- Inboard side plate of a rubber-track unit. Positions are (y rearward, z up) from the ground under the pivot, in mm.
- Roller axles, M10 bolts: y −270, −10, 250; z 87.
- Pivot hub: 50 spigot at (0, 195); four M8 on a 72 circle.
- Drive housing: 76 spigot at (335, 225), flange 132; four M10 on a 110 circle.
- Idler stop screw, 13 head: travels y −200 to −135 at z 222.
- Welded tabs: rails 20 × 8 at y −252 and −132, z 194.5 and 249.5; web 30 × 6 at (90, 190); bulkhead 12 × 22 at (161, 211).
- Bumper spigots, 12: (−222.7, 252.6), (−222.7, 137.4), (−105, 255).
- M6 screws: (−165, 279), (−45, 279), (117, 156), (227, 156).
- Belt: inner face at z 32 below, radius 91 round the drive; above, z 302 at the idler to 316 at the drive when taut, and down to z 299 on its skids when slack.
- Belt pull: 6.3 kN forward, 63 outboard of the plate; web and an 8 mm doubler share it.
- 200 yearly.

Nearly every piece of the track is placed by this plate, so accuracy of position matters most. Laser cutting puts all holes and tab slots in one setting. The slots locate the rails, web and bulkhead for welding without a jig.

It is 6 mm S355. Alone it would not carry the drive: 6.3 kN at 63 mm is 397 N m, and the plate's 165 mm of height just behind the bulkhead gives 990 mm³, so about 400 MPa, past yield. The doubler and web are therefore needed, not spare.

The rear end is a boss of 75 mm radius round the housing. It backs the whole 132 mm flange and stays 15 mm inside the belt. Below, the edge drops to z 63 only at the rollers and rises to 102 between them. Forward, the top edge at z 290 stays 9 mm under the belt. The slot is 78 mm long, so its ends stop the screw's head at the limits of travel. M6 holes are tapped in the plate.

CAD program (FreeCAD, mm):

```python
"""Inner plate. x runs rearward and y up, from the ground under the pivot; z = 0 is the middle of its thickness."""

import math
import FreeCAD as App
import Part
from FreeCAD import Vector

CLEAR = {3: 3.4, 4: 4.5, 5: 5.5, 6: 6.6, 8: 9, 10: 11, 12: 13, 16: 17}
PLAY = 0.3  # of a pin or spigot in a laser-cut hole
EDGE_BREAK = 0.3  # on the cut edges of plates and tubes that are too large to tumble
PLATE_T, THICK_T = 6, 8
CARCASS = 18
TREAD = 14
ROLLER_D = 110
ROLLER_YS = (-270, -10, 250)
ROLLER_Z = TREAD + CARCASS + ROLLER_D / 2
IDLER_Z = 222
SPROCKET_Y = 335
SPROCKET_Z = 225
PLATE_FRONT, PLATE_LOW, PLATE_TOP, PLATE_WAIST, LOBE_R = -298, 102, 290, 250, 24
FORK_H = 44
FORK_PLAY = 1.5
FORK_RAIL, FORK_RAIL_Y = (12, 208, THICK_T), -192  # on both side plates, above and below the fork's arms
FORK_RAIL_ZS = tuple(IDLER_Z + way * ((FORK_H + FORK_RAIL[2]) / 2 + FORK_PLAY) for way in (1, -1))
RAIL_TAB = 20
RAIL_TAB_PITCH = 120
FORK_TRAVEL = (-20, 45)  # forward to take up a worn belt; back for 70 of slack, of which 50 lift its lugs over the idler
FORK_SLOT_W = 18
FORK_SCREW_Y = -180
BULKHEAD_Y = 161
BULKHEAD_T = 12
BULKHEAD_TAB = 22
BULKHEAD_TAB_Z = 211
SKID_Y = -105
SKID_SCREW_PITCH = 120
SKID_SCREW_Z = 279
WEB_Z = 190
WEB_TAB_YS = (90, 195)
WEB_TAB = 30
PIVOT_Z = 195
PIVOT_PCD = 72
PIVOT_SPIGOT = 50
TRACK_ROCK = 7  # degrees each way, until a buffer on the track meets the leg's stop arm
BUFFER, BUFFER_R = (40, 25, 38), 230  # 2 kN at this radius, when the robot stands on opposite corners
STOP_ARM_HS = (76, 44, 20)
BUFFER_ANGLE = math.radians(TRACK_ROCK) + math.asin((BUFFER[0] + STOP_ARM_HS[2]) / 2 / BUFFER_R)
DRIVE_PCD = 110
DRIVE_BOSS_R = 75
HOUSING_D = 76
GUARD_Y = 172
GUARD_Z = 177
GUARD_BOLT_Y = 55
GUARD_BOLT_Z = GUARD_Z - 21
ARM_BOLTS = (*[(-BUFFER_R * math.cos(BUFFER_ANGLE), PIVOT_Z + way * BUFFER_R * math.sin(BUFFER_ANGLE)) for way in (1, -1)], (-105, 255))  # the first two carry the buffers
ARM_SPIGOT = 12


def circle_points(pcd, count, start=45):
    return [(pcd / 2 * math.cos(a), pcd / 2 * math.sin(a)) for a in (math.radians(start + 360 * k / count) for k in range(count))]


def rounded(points, radius):
    """A polygon with rounded corners; a third number in a point is that corner's own radius."""
    arcs = []
    for before, p, after in zip(points[-1:] + points[:-1], points, points[1:] + points[:1]):
        r = p[2] if len(p) > 2 else radius
        corner = Vector(p[0], p[1], 0)
        u = (Vector(before[0], before[1], 0) - corner).normalize()
        v = (Vector(after[0], after[1], 0) - corner).normalize()
        half = u.getAngle(v) / 2
        inward = (u + v).normalize()
        setback = r / math.tan(half)
        arcs.append((corner + u * setback, corner + inward * (r / math.sin(half) - r), corner + v * setback))
    edges = []
    for arc, following in zip(arcs, arcs[1:] + arcs[:1]):
        edges.append(Part.Arc(*arc).toShape())
        edges.append(Part.LineSegment(arc[2], following[0]).toShape())
    return Part.Face(Part.Wire(edges))


def cut_edges(part, t):
    """The outline, windows and slots of a sheet piece of thickness t, on both faces; not its round holes and bend reliefs."""
    return [e for e in part.Edges if abs(abs(e.CenterOfMass.z) - t / 2) < 1e-4 and len(e.Vertexes) == 2]


SPROCKET_AT = Vector(SPROCKET_Y, SPROCKET_Z, 0)


def hole(x, y, d):
    return Part.makeCylinder(d / 2, 2 * PLATE_T, Vector(x, y, -PLATE_T))


def tab_slot(x, y, length, t):
    length, width = length + 2 * PLAY, t + 2 * PLAY
    return Part.makeBox(length, width, 2 * PLATE_T, Vector(x - length / 2, y - width / 2, -PLATE_T))


def round_slot(x, y, length, width):
    r, z = width / 2, -PLATE_T
    left, right = x - length / 2 + r, x + length / 2 - r
    wire = Part.Wire([
        Part.LineSegment(Vector(left, y - r, z), Vector(right, y - r, z)).toShape(),
        Part.Arc(Vector(right, y - r, z), Vector(right + r, y, z), Vector(right, y + r, z)).toShape(),
        Part.LineSegment(Vector(right, y + r, z), Vector(left, y + r, z)).toShape(),
        Part.Arc(Vector(left, y + r, z), Vector(left - r, y, z), Vector(left, y - r, z)).toShape(),
    ])
    return Part.Face(wire).extrude(Vector(0, 0, 2 * PLATE_T))


def side_plate_blank(upper_edge, slot_end):
    """The plate's outline, with the holes that the track's outer plate has too. upper_edge runs from the rear roller up to the waist."""
    low, slot_start = ROLLER_Z - LOBE_R, FORK_SCREW_Y + FORK_TRAVEL[0]
    under = [(PLATE_FRONT, low + 16), (PLATE_FRONT + 24, low)]
    for a, b in zip(ROLLER_YS, ROLLER_YS[1:]):
        under += [(a + 16, low), (a + 55, PLATE_LOW), (b - 55, PLATE_LOW), (b - 16, low)]
    top = [(15, PLATE_WAIST), (15, PLATE_TOP), (-225, PLATE_TOP), (-240, 264), (PLATE_FRONT, 264)]
    outline = rounded([(*p, 18) for p in under + [(ROLLER_YS[-1] + LOBE_R, low)]] + upper_edge + top, 8)
    plate = outline.translated(Vector(0, 0, -PLATE_T / 2)).extrude(Vector(0, 0, PLATE_T))

    holes = [hole(y, ROLLER_Z, CLEAR[10]) for y in ROLLER_YS]
    holes.append(hole(0, PIVOT_Z, PIVOT_SPIGOT + PLAY))
    holes += [hole(x, PIVOT_Z + y, CLEAR[8]) for x, y in circle_points(PIVOT_PCD, 4, 0)]
    holes.append(round_slot((slot_start + slot_end) / 2, IDLER_Z, slot_end - slot_start + 13, FORK_SLOT_W))
    for way in (-1, 1):
        holes += [tab_slot(FORK_RAIL_Y + way * RAIL_TAB_PITCH / 2, z, RAIL_TAB, FORK_RAIL[2]) for z in FORK_RAIL_ZS]
    holes.append(tab_slot(BULKHEAD_Y, BULKHEAD_TAB_Z, BULKHEAD_T, BULKHEAD_TAB + PLAY))
    holes += [hole(SKID_Y + way * SKID_SCREW_PITCH / 2, SKID_SCREW_Z, 6) for way in (-1, 1)]
    return plate.cut(holes)


def housing_holes(d):
    holes = [hole(SPROCKET_AT.x, SPROCKET_AT.y, d)]
    holes += [hole(SPROCKET_AT.x + x, SPROCKET_AT.y + y, CLEAR[10]) for x, y in circle_points(DRIVE_PCD, 4, 0)]
    return holes


def inner_plate_blank():
    rear, top, foot, round_end = SPROCKET_Y + DRIVE_BOSS_R, SPROCKET_Z + DRIVE_BOSS_R, SPROCKET_Z - DRIVE_BOSS_R, DRIVE_BOSS_R - 2
    plate = side_plate_blank([(ROLLER_YS[-1] + 60, foot, 20), (rear, foot, round_end), (rear, top, round_end), (SPROCKET_Y - 20, top, 60), (100, PLATE_WAIST, 30)], FORK_SCREW_Y + FORK_TRAVEL[1])
    holes = housing_holes(HOUSING_D + PLAY)
    holes.append(tab_slot(WEB_TAB_YS[0], WEB_Z, WEB_TAB, PLATE_T))
    holes += [hole(x, y, ARM_SPIGOT + PLAY) for x, y in ARM_BOLTS]
    holes += [hole(GUARD_Y + way * GUARD_BOLT_Y, GUARD_BOLT_Z, 6) for way in (-1, 1)]
    return plate.cut(holes)


blank = inner_plate_blank()
t = PLATE_T

result = blank.makeChamfer(EDGE_BREAK, cut_edges(blank, t))
Part.show(result)
```
